We need 10 of these a year, two per robot: one piece that serves as both floor and roof of the body box. Datum: middle of its inside face, x along the body, y across.

- Two upright walls, 92 mm long and 3 mm thick, have their inner faces at y = ±19. Each has 2.4 mm holes at x = ±8, level with the inside face, and at x = ±43, 3 mm outside it. The walls end 6 mm outside the inside face.
- A battery 72 x 20 x 34 mm (34 high) lies lengthways on the middle of the floor. A strap 10 wide and 1.2 thick ties it down, and it must not slide along.
- The controller stands on the roof's outside, with 2.5 mm holes at (±30, ±12).

The legs try to skew the walls with up to 2.1 N·m each. Indoors, dry.

The deck has to hold two walls square, trap a battery and carry the controller. Ten a year with pegs, lips and pockets point to sintered PA12, printed pockets up.

- It is 92 x 38 x 6 mm, which brings the outside flush with the wall edges. A 2 mm skin with ribs and posts outside saves material.
- Four 2.1 mm pegs drop into the walls' 2.4 mm holes and hold the deck while the corner screws go in. The 1.7 mm pilots are 7.5 deep; a 2.2 x 9.5 tapping screw reaches 6.5 past the wall.
- Two lips, 6 high and 73 apart, stop the battery sliding. On the roof they stand idle, the price of one shape for both.
- The strap passes through two 11 x 2.4 slots in a solid band 15 wide.
- The controller's screws bite in 6 mm posts with 1.7 pilots.

CAD program (OpenSCAD, mm):

```openscad
// Deck. Floor and roof of the frame: z = 0 is its inside, and it is ribbed outside.

$fn = 96;

TAPPER_L = 9.5;
TAPPER_PILOT = 1.7;
PEG_L = 2.5;
LEAD_IN = 0.4;
GRID = 8;  // the pegs and their holes in the walls lie this far to each side of the middle
FRAME_L = 92;
FRAME_W = 44;
WALL_T = 3;
DECK_W = FRAME_W - 2 * WALL_T;
DECK_T = 6;
DECK_SKIN = 2;
DECK_POST = 6;
CORNER_X = FRAME_L / 2 - DECK_T / 2;
DECK_PEG_D = 2.1;
BATTERY = [72, 20, 34];
BATTERY_LIP = [2, 16, 6];
BATTERY_PLAY = 0.5;
STRAP_X = 4;
STRAP_W = 10;
STRAP_T = 1.2;
FOOT_AT = [30, 12];
EPS = 0.01;

function corners(x, y) = [for (a = [1, -1], b = [1, -1]) [a * x, b * y]];

// Stands on z = 0, with a lead-in at its tip.
module peg(d, length = PEG_L) {
    translate([0, 0, -EPS])
        cylinder(d = d, h = length - LEAD_IN + EPS);
    translate([0, 0, length - LEAD_IN])
        cylinder(d1 = d, d2 = d - 2 * LEAD_IN, h = LEAD_IN);
}

// Hangs below z = 0, with a chamfer around its lower end.
module lip() {
    hull() {
        translate([-BATTERY_LIP[0] / 2, -BATTERY_LIP[1] / 2, -BATTERY_LIP[2] + LEAD_IN])
            cube([BATTERY_LIP[0], BATTERY_LIP[1], BATTERY_LIP[2] - LEAD_IN + EPS]);
        translate([-BATTERY_LIP[0] / 2 + LEAD_IN, -BATTERY_LIP[1] / 2 + LEAD_IN, -BATTERY_LIP[2]])
            cube([BATTERY_LIP[0] - 2 * LEAD_IN, BATTERY_LIP[1] - 2 * LEAD_IN, LEAD_IN]);
    }
}

module pockets() {
    difference() {
        square([FRAME_L - 2 * DECK_SKIN, DECK_W - 2 * DECK_SKIN], center = true);
        for (p = corners(CORNER_X, DECK_W / 2 - TAPPER_L / 2))
            translate(p) square([DECK_POST, TAPPER_L], center = true);
        for (p = corners(FOOT_AT[0], FOOT_AT[1]))
            translate(p) circle(d = DECK_POST);
        translate([STRAP_X, 0])
            square([STRAP_W + 2 * DECK_SKIN + 1, DECK_W], center = true);
    }
}

// slots for the strap, pilots for the controller
module slots_and_pilots() {
    for (side = [1, -1])
        translate([STRAP_X, side * (BATTERY[1] / 2 + STRAP_T)])
            square([STRAP_W + 1, 2 * STRAP_T], center = true);
    for (p = corners(FOOT_AT[0], FOOT_AT[1]))
        translate(p) circle(d = TAPPER_PILOT);
}

module deck() {
    difference() {
        translate([-FRAME_L / 2, -DECK_W / 2, 0])
            cube([FRAME_L, DECK_W, DECK_T]);
        translate([0, 0, DECK_SKIN])
            linear_extrude(DECK_T) pockets();
        translate([0, 0, -EPS])
            linear_extrude(DECK_T + 2 * EPS) slots_and_pilots();
        for (p = corners(CORNER_X, DECK_W / 2))
            translate([p[0], p[1], DECK_T / 2])
                rotate([-sign(p[1]) * 90, 0, 0])
                    translate([0, 0, -(TAPPER_L - WALL_T + 1)])
                        cylinder(d = TAPPER_PILOT, h = TAPPER_L - WALL_T + 1 + EPS);
    }
    // pegs into the walls, each on a boss
    for (p = corners(GRID, DECK_W / 2))
        translate([p[0], p[1], 0])
            rotate([-sign(p[1]) * 90, 0, 0]) {
                translate([0, 0, -DECK_SKIN])
                    cylinder(r = DECK_SKIN, h = DECK_SKIN);
                peg(DECK_PEG_D);
            }
    // the battery lies between two lips
    for (side = [1, -1])
        translate([side * ((BATTERY[0] + BATTERY_LIP[0]) / 2 + BATTERY_PLAY), 0, 0])
            lip();
}

deck();
```
